- 600 a year, as ends of the levelling rods of a palletizing robot.
- The eye holds a pin rigidly; the neighbouring link turns on the pin's free end.
- Pin: a seat of 39.96 mm diameter and 29.5 mm long, under a collar of 54 mm that bears on the eye. The collar's side is the datum.
- On the pin's other end: a washer, 49 mm in diameter and 8 mm thick, with three M8 socket heads 8 mm high. Together they clamp the eye with 75 kN.
- Rod: steel tube 35 × 5 mm, square to the pin, 23 mm from the datum.
- Pull along the rod: up to 5 kN held, about 15 kN in an emergency stop.

The pin is held by clamping, so the eye needs a close bore and two square faces. The bore is 40 mm in diameter and 30 mm long. As the pin's seat is half a millimetre shorter, the washer always bears on the eye and never on the pin alone.

On the washer's side a recess, 52 mm wide and 16 mm deep, takes washer and screw heads, which end flush. The eye is then 46 mm wide in all, and its middle lies on the tube's axis.

Under the washer, 75 kN on about 550 mm² is 136 MPa, which S355 bears. The same steel welds well to the tube. The outside is 86 mm in diameter, with 17 mm of wall round the recess.

Seat and recess are turned, with half a millimetre left on the bore and on the two faces that are clamped. A socket, 35.5 mm in diameter and 4 mm deep, is then milled into the side to locate the tube for welding. As the weld shrinks, it can draw the bore, in which the pin has only 0.04 mm of play, and tilt the faces. So bore and faces are finished to size after welding, the bore square to the tube and the faces square to the bore.

The part in CadQuery (millimetres):

```python
"""Pin eye. z = 0 is the washer's side; the brief's datum, on which the pin's collar bears, is at z = -46."""

import cadquery as cq

PIN_EYE_D = 86
PIN_EYE_WIDTH = 46
PIN_SEAT = 40
PIN_BOSS = 40
PIN_RECESS = (52, 10)
PIN_GRIP = PIN_BOSS - PIN_RECESS[1]  # between a pin's collar and its washer
ROD_D = 35
ROD_SOCKET = 4


def tube_socket(d, width):
    """A flat-bottomed seat that locates the tube for welding, on an eye's -x side."""
    return cq.Workplane("YZ", origin=(-d / 2, 0, -width / 2)).circle((ROD_D + 0.5) / 2).extrude(ROD_SOCKET)


result = (
    cq.Workplane("XY")
    .circle(PIN_EYE_D / 2)
    .circle(PIN_SEAT / 2)
    .extrude(-PIN_EYE_WIDTH)
    .edges("%CIRCLE")
    .chamfer(1)
    .faces(">Z")
    .workplane(origin=(0, 0, 0))
    .circle(PIN_RECESS[0] / 2)
    .cutBlind(PIN_GRIP - PIN_EYE_WIDTH)
    .faces(">Z")
    .edges(cq.selectors.RadiusNthSelector(0))
    .chamfer(0.5)
    .cut(tube_socket(PIN_EYE_D, PIN_EYE_WIDTH))
)
```
